The upper arm of a rover ends in the elbow, which two sheathed ropes move. This part carries the elbow's pin and stops both sheaths. One a year.

Datum: the middle of the elbow axis (y); x along the upper arm, towards the hand.
- Pin: 12 mm, 58 mm long, in flanged bushes 18 mm across. The flange backs stand at y = ±22.
- A position sensor sits on the pin's +y end, with M3 screws at x = ±17. Its 2.5 mm lead comes from inside.
- The forearm folds down by 135°. Its round body, 63.5 mm across, starts 58 mm from the axis.
- Ropes, 2.4 mm, run onto a 36 mm radius at y = −14, above and below. Sheath ferrules are 7 mm; each pushes with up to 1.04 kN.
- Other cables: a 17 mm bundle at y = 10, z = 6.
- Arm tube: ends at x = −135, 63.5 mm outside, bored to 60.7 for 26 mm, four 4.5 mm holes 12.5 mm from its end.

Folding sets the length. At 135° the forearm's round body dips into the fork from below, and reaches back to x = −78 at the fork's lower edge. So the 44 mm slot runs to x = −82. The body is wider than the slot, and would clear the cheeks' plain lower inner edges by only 0.2 mm: a quarter of a degree more, and they would touch. So both edges have a flat milled at z = −22, from x = −70 to −45, which leaves over 2 mm.

Behind the slot an 8 mm wall takes the sheaths' push. Each ferrule has a seat 4 mm deep, 8.5 mm above or below the axis and slanted by 18°, so that its rope meets the 36 mm radius without a bend. A 22 mm hole passes the bundle.

Flats make the nose 58 mm wide, to match the pin, and leave cheeks 7 mm thick. They are reamed in line for the bushes. One cheek has the sensor's threads and a 6 mm hole for its lead.

Behind the wall the body is hollow, and ends in a 60.6 mm spigot with four M4 threads. It is turned from 6061-T6 bar to 66 mm across; slot, flats and nose are then milled.

The model, in FreeCAD:

```python
"""Elbow fork."""

import math
import FreeCAD as App
import Part
from FreeCAD import Vector

MILL_R = 6.5
BUSH_D = 18
POT_SCREW = 17
ROPE, FERRULE = 2.4, 7  # diameters of the joint's pull rope and of its sheath's ferrule
ROPE_PLAY = 0.6
FORK_Y = 22  # half the width of the slot
FORK_END, FORK_SLOT, FORK_R, FORK_FLAT = -135, -82, 33, 29
SPIGOT_L = 25
ARM_HOLLOW_R = 25.5
ELBOW_WAY = (10, 6)
ELBOW_STOP = (-14, 8.5, 18)
ELBOW_LEAD = (-32, 9)
X, Y, Z = Vector(1, 0, 0), Vector(0, 1, 0), Vector(0, 0, 1)


def drill(at, along, d, depth, through=True):
    """The tools for a hole; a blind one ends in the drill's point."""
    tools = [Part.makeCylinder(d / 2, depth, at, along)]
    if not through:
        tools.append(Part.makeCone(d / 2, 0, 0.6 * d / 2, at + along * depth, along))
    return tools


def radial(x, radius, d, depth):
    """Four holes round the X axis."""
    holes = []
    for y, z in ((1, 0), (0, 1), (-1, 0), (0, -1)):
        holes += drill(Vector(x, y * radius, z * radius), Vector(0, -y, -z), d, depth)
    return holes


def nose(radius, slope):
    """The waste round the end of a lug that points along X; its flanks rise at that slope."""
    half = radius * math.tan(math.radians(45 - slope / 2))
    back = radius - (36 - half) / math.tan(math.radians(slope))
    x = radius * math.sin(math.radians(slope))
    z = radius * math.cos(math.radians(slope))
    top, tip, bottom = Vector(x, -40, z), Vector(radius, -40, 0), Vector(x, -40, -z)
    arc = Part.Arc(top, tip, bottom).toShape()
    rest = Part.makePolygon([
        bottom, Vector(back, -40, -36), Vector(45, -40, -36),
        Vector(45, -40, 36), Vector(back, -40, 36), top,
    ])
    return Part.Face(Part.Wire([arc] + rest.Edges)).extrude(Vector(0, 80, 0))


TUBE_SCREW, SOCKET_R = SPIGOT_L / 2, 30.35  # the arm's tubes are skimmed to this radius at both ends
ARM_SPIGOT_R = SOCKET_R - 0.05
FORK_NOSE, FORK_WALL, FERRULE_DEEP = 25, FORK_SLOT - 8, 4
FORK_STEP = -28
SPIGOT_END = FORK_END - SPIGOT_L


def sheath_stops(x, wall, stop):
    """A seat for each sheath's ferrule, and the pull cable's hole behind it."""
    y, z, slant = stop
    angle = math.radians(slant)
    holes = []
    for side in (-1, 1):
        point = Vector(x, y, side * z)
        along = Vector(math.cos(angle), 0, side * math.sin(angle))
        holes += drill(point - along * 2, along, FERRULE, 2 + FERRULE_DEEP, False)
        holes += drill(point - along, along, ROPE + ROPE_PLAY, wall / along.x + 2)
    return holes


# the turned body, with the spigot that enters the arm's tube
body = Part.makeCylinder(FORK_R, FORK_NOSE - FORK_END - 1, Vector(FORK_END + 1, 0, 0), X)
fork = body.multiFuse([
    Part.makeCone(FORK_R - 1, FORK_R, 1, Vector(FORK_END, 0, 0), X),
    Part.makeCylinder(ARM_SPIGOT_R, SPIGOT_L - 1, Vector(SPIGOT_END + 1, 0, 0), X),
    Part.makeCone(ARM_SPIGOT_R - 1, ARM_SPIGOT_R, 1, Vector(SPIGOT_END, 0, 0), X),
]).removeSplitter()
fork = fork.cut(Part.makeCylinder(ARM_HOLLOW_R, FORK_WALL - SPIGOT_END, Vector(SPIGOT_END, 0, 0), X))

# the slot, with the mill's radius at its root
gap = Part.makeBox(FORK_NOSE + 8 - FORK_SLOT, 2 * FORK_Y, 80, Vector(FORK_SLOT, -FORK_Y, -40))
root = [e for e in gap.Edges if abs(e.CenterOfMass.x - FORK_SLOT) < 0.001 and abs(e.CenterOfMass.z) < 0.001]
fork = fork.cut(gap.makeFillet(MILL_R, root))

for y in (-40, FORK_FLAT):
    fork = fork.cut(Part.makeBox(40 - FORK_STEP, 40 - FORK_FLAT, 80, Vector(FORK_STEP, y, -40)))
fork = fork.cut(Part.makeBox(25, 80, 18, Vector(-70, -40, -40)))  # flats under both cheeks clear the folded forearm
fork = fork.cut(nose(FORK_NOSE, 35))

holes = drill(Vector(0, -FORK_FLAT, 0), Y, BUSH_D, 2 * FORK_FLAT)
for x in (-POT_SCREW, POT_SCREW):
    holes += drill(Vector(x, FORK_FLAT, 0), -Y, 3, FORK_FLAT - FORK_Y)
holes += drill(Vector(ELBOW_LEAD[0], FORK_R, ELBOW_LEAD[1]), -Y, 6, FORK_R - FORK_Y)
holes += drill(Vector(FORK_WALL, *ELBOW_WAY), X, 22, 15)
holes += sheath_stops(FORK_WALL, 9, ELBOW_STOP)
holes += radial(FORK_END - TUBE_SCREW, ARM_SPIGOT_R + 1, 4, ARM_SPIGOT_R - ARM_HOLLOW_R + 1.5)
for hole in holes:
    fork = fork.cut(hole)

result = fork.removeSplitter()
Part.show(result)
```
